- Closes the opening round the thumb of a prosthetic hand against dust and splashes.
- Datum: the centre of the wrist face. x runs to the fingers, y out of the palm, z toward the thumb's side.
- Opening in the 1.5 mm covers: a rounded shape through about (10, 15, 24), (34, -5, 35), (59, 10, 31) and (33, 26, -1). A stiff split ring lies inside it and can hold the edge.
- Thumb: about 20 x 18 mm in section where the part may grip it, 18 to 23.5 mm along the thumb from its pivot at (33.5, 17.6, 28.1). With the thumb open and unswung, the centre of this stretch runs from (34.3, 17.2, 48.6) to (37.1, 17.4, 53.4). A 1 mm collar stands just behind.
- Motion: from there the thumb swings 68 degrees toward +y about an axis through (27, 17, 14), nearly along x, and flexes 70 degrees toward +x about its pivot, whose axis at first lies nearly along y.
- The swing is held by a click of only 0.35 N m, which the part must not overcome.
- Skin oils, sweat, daily flexing. One per hand, 250 a year.

A plain stretched sleeve would pull the thumb back against a weak click. So the skin is a bellows: three folds unfold as the thumb moves. On the back, 67 mm of skin span at most 52 mm. The folds push back with an estimated 0.1 N m, against the click's 0.35 N m, which is still to be tested.

The wall is 0.8 mm, with 0.55 mm radii inside the folds. The material is a soft TPE of 40 Shore A.

At the thumb the skin ends in a cuff, 5.5 mm long and 1.2 mm thick, moulded 0.1 mm tight and bonded in front of the collar. At the hand it spreads into a 0.8 mm lip that lies under the covers.

The gaiter is injection-moulded straight onto the split ring, so lip and ring need no glue. Two jaws open sideways off the pleats, and air blows the soft part off its core.

CAD program (FreeCAD, mm):

```python
"""Gaiter."""

import math
import FreeCAD as App
import Part
from FreeCAD import Vector

KNUCKLE_Y = -7
KNUCKLE_FOOT = 10.5
BRACKET_AT = (27, 14)
BRACKET_TURN = 10
SWING_HEIGHT = 10.5
SWING_TILT = 8
THUMB_PIVOT = (4, -15)
THUMB_OPEN = 69
THUMB_ROWS = [(13, -19.4, 0, 9.2, 3.2, 3.6, -10), (22, -20.2, 0.3, 9.2, 2.8, 3.2, -10), (35, -18.4, 0, 9.1, 2.3, 2.3, -10.4), (50, -17.8, -0.4, 9.1, 2.2, 2.4, -10.6),
              (59, -17.6, -0.4, 9.1, 2.2, 2.8, -10.2), (66, -14, -0.5, 8.4, 2.3, 3.2, -7.4), (71, -10.8, -1.4, 6.8, 2.3, 3, -6), (74, -7.4, -3.4, 3.5, 2.2, 2.4, -5.4)]
GAITER_FOOT = [(12.5, 11.5, 14), (33, 3.5, 28.5), (53.5, 12.5, 11.5), (33, 20.5, -3)]
GAITER_ROOTS = [[(12.5, 15, 29), (37.5, 4, 34.5), (52.5, 15, 27.5), (30, 30, 4)],
                [(14.5, 18, 36), (41, -0.5, 39.5), (53.5, 14.5, 34), (29.5, 33.5, 10.5)],
                [(20.5, 19, 46), (33.5, 3.5, 43.5), (45.5, 16.5, 37.5), (30.5, 31.5, 33)]]
GAITER_CRESTS = [[(10, 14, 30.5), (42.5, -3.5, 37.5), (57.5, 13, 31), (28.5, 33.5, 4.5)],
                 [(10.5, 15, 37), (43, -5, 43), (52.5, 15.5, 37.5), (29.5, 37, 17.5)],
                 [(20.5, 16, 53), (35.5, 1.5, 47.5), (47.5, 19, 40.5), (30.5, 33, 43)]]
GAITER_WALL, FOLD_RADIUS = 0.8, 0.55  # inside each fold
GAITER_CUFF, CUFF_WALL, CUFF_STRETCH = (18, 23.5), 1.2, 0.1
LIP_CENTRE = (33, 4.6, 12.5)
LIP_TILT = 40
LIP_THICK = GAITER_WALL
LIP_OUTLINE = [(-0.8, 0, 26.2), (16, -9.3, 13.5)]
PALM_ROWS = [(3, -24.8, 24.8, -24.8, 24.8, 2, 2, 0, 0), (6, -24.8, 25.1, -25.6, 26.4, 2.05, 2.05, 0, 0), (10, -24.4, 25.6, -28, 29.6, 2.25, 2.2, -0.5, 0),
             (16, -24, 26, -32.5, 33, 2.7, 2.3, -2, 0), (25, -23.8, 26, -35.6, 35, 3.2, 2.4, -3, 0), (42, -24, 26, -38, 36, 3.5, 2.3, -4, 1),
             (56, -24, 22.5, -39.5, 35.6, 3.6, 2.4, -5, 3), (66, -23.6, 18.5, -40, 34.4, 3.7, 3, -5.5, 4.8), (74, -22.8, 14.2, -40, 32.6, 3.7, 3.7, -6, 5.5),
             (78.5, -22, 12.4, -39.6, 31.2, 3.8, 4.3, -6, 5.5), (81.5, -20.6, 11.3, -39, 29.8, 3.9, 4.8, -6, 5.5), (83.6, -17, 10.2, -38, 28.4, 4, 5.5, -6, 5.5)]
COVER_WALL = 1.5
FLOOR_Y = KNUCKLE_Y + KNUCKLE_FOOT
PALM_Y = FLOOR_Y + 3
X = Vector(1, 0, 0)
Y = Vector(0, 1, 0)
Z = Vector(0, 0, 1)


def polar(radius, angle, about=(0, 0)):
    return about[0] + radius * math.cos(math.radians(angle)), about[1] + radius * math.sin(math.radians(angle))


def heading(a, b):
    return math.degrees(math.atan2(b[1] - a[1], b[0] - a[0]))


ON_CHASSIS = App.Placement(Vector(BRACKET_AT[0], PALM_Y, BRACKET_AT[1]), App.Rotation(X, -90) * App.Rotation(Z, BRACKET_TURN))
ON_BRACKET = App.Placement(Vector(0, 0, SWING_HEIGHT), App.Rotation(Y, -SWING_TILT))
ON_CARRIER = App.Placement(Vector(THUMB_PIVOT[0], THUMB_PIVOT[1], 0), App.Rotation(Z, -THUMB_OPEN))


def outline(circles):
    """The outline round circles (x, y, r), anticlockwise; r = 0 is a corner and r < 0 a hollow."""
    spans = []
    for (x0, y0, r0), (x1, y1, r1) in zip(circles, circles[1:] + circles[:1]):
        out = heading((x0, y0), (x1, y1)) - math.degrees(math.acos((r0 - r1) / math.hypot(x1 - x0, y1 - y0)))
        spans.append((Vector(*polar(r0, out, (x0, y0)), 0), Vector(*polar(r1, out, (x1, y1)), 0), out))
    edges = []
    for (x, y, r), before, span in zip(circles, spans[-1:] + spans, spans):
        if r:
            sweep_angle = (span[2] - before[2]) % 360 - (360 if r < 0 else 0)
            middle = Vector(*polar(r, before[2] + sweep_angle / 2, (x, y)), 0)
            edges.append(Part.Arc(before[1], middle, span[0]).toShape())
        edges.append(Part.LineSegment(span[0], span[1]).toShape())
    return Part.Face(Part.Wire(edges))


def smooth(rows, steps, count):
    """Rows at even steps, on curves that pass through the given rows and never overshoot them."""
    rates = [[(v - u) / h for u, v in zip(a, b)] for a, b, h in zip(rows, rows[1:], steps)]
    slopes = [rates[0], *([2 * p * q / (p + q) if p * q > 0 else 0 for p, q in zip(a, b)] for a, b in zip(rates, rates[1:])), rates[-1]]
    out = []
    for i in range(count):
        s, k = i * sum(steps) / (count - 1), 0
        while k < len(steps) - 1 and s > steps[k]:
            s, k = s - steps[k], k + 1
        t, h = s / steps[k], steps[k]
        out.append([(1 + 2 * t) * (1 - t) ** 2 * a + t * (1 - t) ** 2 * h * p + t * t * (3 - 2 * t) * b + t * t * (t - 1) * h * q
                    for a, b, p, q in zip(rows[k], rows[k + 1], slopes[k], slopes[k + 1])])
    return out


def girth(x, y0, y1, z0, z1, back, front, mid, lean=0, count=24, start=0):
    """Points round a section across x; its fullness toward y0 and y1 is 2 for an ellipse and 6 for nearly a rectangle."""
    points = []
    for k in range(count):
        c, s = polar(1, start + 360 * k / count)
        n, high = (front, y1 - mid) if c > 0 else (back, mid - y0)
        reach = (abs(c) ** n + abs(s) ** n) ** (-1 / n)
        z = (z0 + z1) / 2 + (z1 - z0) / 2 * reach * s
        points.append(Vector(x + z * math.tan(math.radians(lean)), mid + high * reach * c, z))
    return points


def closed_curve(points):
    curve = Part.BSplineCurve()
    curve.interpolate(Points=points, PeriodicFlag=True, Parameters=[float(k) for k in range(len(points) + 1)])
    return Part.Wire([curve.toShape()])


def lofted(rings):
    return Part.makeLoft([closed_curve(ring) for ring in rings], True, False, False, 8)


def sculpted(rows, inset=0, ends=(0, 0), count=20, points=24):
    """A smooth solid along x through rows as for girth(); inset shrinks it by a wall, and ends moves its end faces."""
    laid = []
    for k, row in enumerate(rows):
        a, b = rows[max(k - 1, 0)], rows[min(k + 1, len(rows) - 1)]
        sides = [row[i] + inset * min(math.hypot(1, (b[i] - a[i]) / (b[0] - a[0])), 1.3) * (1 if i % 2 else -1) for i in range(1, 5)]
        laid.append([row[0] + ends[0] * (k == 0) + ends[1] * (k == len(rows) - 1), *sides, *row[5:]])
    steps = [math.hypot(b[0] - a[0], max(abs(v - u) for u, v in zip(a[1:5], b[1:5]))) for a, b in zip(laid, laid[1:])]
    # the seam runs along the y0 side, clear of the lip
    return lofted([girth(*row, count=points, start=180) for row in smooth(laid, steps, count)])


def thumb_girth(x, more):
    _, y0, y1, half, *fullness = THUMB_ROWS[1]
    return girth(x, y0 - more, y1 + more, -half - more, half + more, *fullness)


def hoop(sides, inset=0, count=24):
    wrist, back, finger, palm = (Vector(*p) for p in sides)
    centre = (wrist + back + finger + palm) * 0.25
    points = []
    for k in range(count):
        c, s = polar(1, 360 * k / count)
        p = ((finger + wrist) * (c * c) + (palm + back) * (s * s) + (finger - wrist) * c + (palm - back) * s) * 0.5
        inward = centre - p
        points.append(p + inward * (inset / inward.Length))
    return points


def cuff_hoop(x, more):
    frame = ON_CHASSIS * ON_BRACKET * ON_CARRIER
    return [frame.multVec(p) for p in thumb_girth(x, more)]


def gaiter_lines(inset):
    """The guide points of the boot's skin along each of its meridians, from the foot round every hoop to the cuff."""
    root, crest = -FOLD_RADIUS - inset, FOLD_RADIUS + GAITER_WALL - inset
    folds = [fold for inner, outer in zip(GAITER_ROOTS, GAITER_CRESTS) for fold in ((hoop(inner), root), (hoop(outer), crest))]
    hoops = [(hoop(GAITER_FOOT), -inset), *folds, (cuff_hoop(GAITER_CUFF[0], FOLD_RADIUS + GAITER_WALL - CUFF_STRETCH), root), (cuff_hoop(GAITER_CUFF[1], GAITER_WALL - CUFF_STRETCH), -inset)]
    lines = [[p] for p in hoop(GAITER_FOOT, inset)]
    for (before, r0), (ring, r), (after, r1) in zip(hoops, hoops[1:], hoops[2:]):
        for k, line in enumerate(lines):
            section = App.Placement(ring[k], App.Rotation(Z, ring[k - 1] - ring[(k + 1) % len(ring)]))
            to_local = section.inverse()
            p, q = ((v.x, v.y) for v in (to_local.multVec(other[k]) for other in (before, after)))
            start = heading(p, (0, 0)) - math.degrees(math.acos((r0 - r) / math.hypot(*p)))
            end = heading((0, 0), q) - math.degrees(math.acos((r - r1) / math.hypot(*q)))
            least = -90 if r > 0 else -270
            line += [section.multVec(Vector(*polar(r, start + ((end - start - least) % 360 + least) * i / 4), 0)) for i in range(5)]
    for x in (GAITER_CUFF[0] + 1, sum(GAITER_CUFF) / 2, GAITER_CUFF[1] + inset / 2):
        for line, p in zip(lines, cuff_hoop(x, (0 if inset else CUFF_WALL) - CUFF_STRETCH)):
            line.append(p)
    return lines


def gaiter_form(inset=0):
    """The boot as a solid, from inside the palm to its cuff round the thumb."""
    seams = []
    for line in gaiter_lines(inset):
        curve = Part.BSplineCurve()
        curve.buildFromPolesMultsKnots(line, [4] + [1] * (len(line) - 4) + [4], [float(k) for k in range(len(line) - 2)], False, 3)
        seams.append(Part.Wire([curve.toShape()]))
    skin = Part.makeLoft(seams + seams[:1], False, False, False, 8).Faces[0]
    caps = [Part.makeFace(Part.Wire([rim]), "Part::FaceMakerBullseye") for rim in skin.Edges if rim.isClosed()]
    boot = Part.Compound([skin] + caps)
    boot.sewShape()
    solid = Part.Solid(boot.Shells[0])
    if not solid.isValid():
        solid.fix(1e-7, 1e-7, 1.0)
    return solid


def lip_bounds(length=30):
    lip = outline(LIP_OUTLINE).extrude(Vector(0, 0, length))
    lip.Placement = App.Placement(Vector(*LIP_CENTRE), App.Rotation(X, LIP_TILT - 90))
    return lip


def gaiter_outside():
    return lip_bounds().common(palm_skin(COVER_WALL)).fuse(gaiter_form())


def palm_skin(inset):
    return sculpted(PALM_ROWS, inset, (-0.5, -1), count=30, points=32)


part = gaiter_outside()
part = part.cut(palm_skin(COVER_WALL + LIP_THICK))
part = part.cut(gaiter_form(GAITER_WALL))

result = part
Part.show(result)
```
